The recording lens of a filming quadcopter tilts on this piece, which sits on the nose of the top plate. From a point midway between two M2 screw positions 26.4 mm apart, on the plate's top face, the hinge axis runs crosswise 10.5 mm behind and 6 mm above. Below each position a standoff's thread begins 2 mm under that face. The lens holder closes on the hinge from both sides with bosses 8 mm apart, drawn in by M2 screws that reach 2.4 mm past them. Its flat underside passes 4 mm from the axis, and the tilt must end at level and at 35 degrees up. Between the two positions the plate's front edge has a bay of 10 mm radius, which reaches 6.5 mm behind the datum; the pilot camera tilts up through it and must stay clear. A ribbon window in the plate starts 16 mm behind the datum. The lens assembly weighs 21 g and sees jolts of 10 g. Yearly need: 300.

The piece is a base with a hinge block and two end stops, which one PETG print gives without added parts.

The knuckle is 8 wide, to fill the space between the bosses. Its top has two flats, each 4 from the axis: one level, one sloping down to the rear at 35 degrees. The holder's underside lands on one or the other, so the stops need no pins. A 3 mm cross hole takes a brass M2 insert from each side, since the hinge screws are drawn tight and would strip threads in plastic.

The base is 2 thick and ends 13 behind the datum; the knuckle reaches 15, still 1 short of the ribbon's window. Its screw heads sink 0.8, so an M2 x 6 screw gets 2.8 of thread in the standoff instead of 2.0. The base prints flat on the bed.

The part in build123d (millimetres):

```python
"""Front mount. Lies on the top plate's nose and carries the lens hinge; z = 0 is its underside. The nose points to -y, and the brief's datum lies at y = -50."""

import math
from build123d import *

SIDES = (1, -1)
M2_CLEAR = 2.2
CAP_HEAD_H = 2
BUTTON_HEAD_D = 3.5
INSERT_M2 = (3, 3)
PLATE_T, SHEET_T = 2.5, 2
STANDOFF_L = 25
PLATE_Z = CAP_HEAD_H
DECK = PLATE_Z + PLATE_T
TOP_Z = DECK + STANDOFF_L
ROOF = TOP_Z + SHEET_T
FRONT_STANDOFF = (13.2, -50)
NOSE_Y = -43.5
NOSE_R = 10
HINGE = (-39.5, 37.5)
LENS_MOST = 35
MOUNT_T, MOUNT_PAD_R, MOUNT_REAR, MOUNT_SINK = 2, 3.4, -37, 0.8
KNUCKLE_W, KNUCKLE_R, KNUCKLE_CHIN, KNUCKLE_HEEL = 8, 4, 3.5, 2.7  # its flats end the tilt


def both(*points):
    """Each point of the left half, and its twin on the right."""
    return [(side * x, y) for x, y in points for side in SIDES]


def polar(r, angle):
    return r * math.cos(math.radians(angle)), r * math.sin(math.radians(angle))


def belt(circles):
    """The face inside a belt laid anticlockwise round circles (x, y, r); a negative r bends it inward."""
    runs = []
    for (x0, y0, r0), (x1, y1, r1) in zip(circles, circles[1:] + circles[:1]):
        way = math.atan2(y1 - y0, x1 - x0) - math.asin((r1 - r0) / math.hypot(x1 - x0, y1 - y0))
        out = Vector(math.sin(way), -math.cos(way))
        runs.append((Vector(x0, y0) + out * r0, Vector(x1, y1) + out * r1))
    edges = []
    for (a, b), (c, _) in zip(runs, runs[1:] + runs[:1]):
        edges += [Edge.make_line(a, b), Edge.make_tangent_arc(b, b - a, c)]
    return Face(Wire(edges))


def symmetric(half):
    """Circles for a belt: those of the left half from nose to tail, then their twins back again."""
    return half + [(-x, y, r) for x, y, r in reversed(half) if x]


NOSE_BAY = (0, NOSE_Y - NOSE_R, -NOSE_R)

y, z = HINGE[0], HINGE[1] - ROOF
crest = KNUCKLE_R * math.tan(math.radians(LENS_MOST / 2))
heel = Vector(y + crest, z + KNUCKLE_R) + Vector(polar(crest + KNUCKLE_HEEL, -LENS_MOST))
outline = belt(symmetric([(0, NOSE_BAY[1], NOSE_BAY[2] + 0.2), (*FRONT_STANDOFF, MOUNT_PAD_R), (5, MOUNT_REAR - 3, 3)]))
with BuildPart() as mount:
    extrude(outline, amount=MOUNT_T, dir=(0, 0, 1))
    with BuildSketch(Plane.YZ):
        Polygon((y - KNUCKLE_CHIN, 0), (heel.X, 0), (heel.X, heel.Y), (y + crest, z + KNUCKLE_R), (y - KNUCKLE_CHIN, z + KNUCKLE_R), align=None)
    extrude(amount=KNUCKLE_W / 2, both=True)
    with Locations(Plane.YZ), Locations((y, z)):
        Hole(INSERT_M2[0] / 2)
    with Locations(*[(*at, MOUNT_T) for at in both(FRONT_STANDOFF)]):
        CounterBoreHole(M2_CLEAR / 2, BUTTON_HEAD_D / 2 + 0.2, MOUNT_SINK)

result = mount.part
```
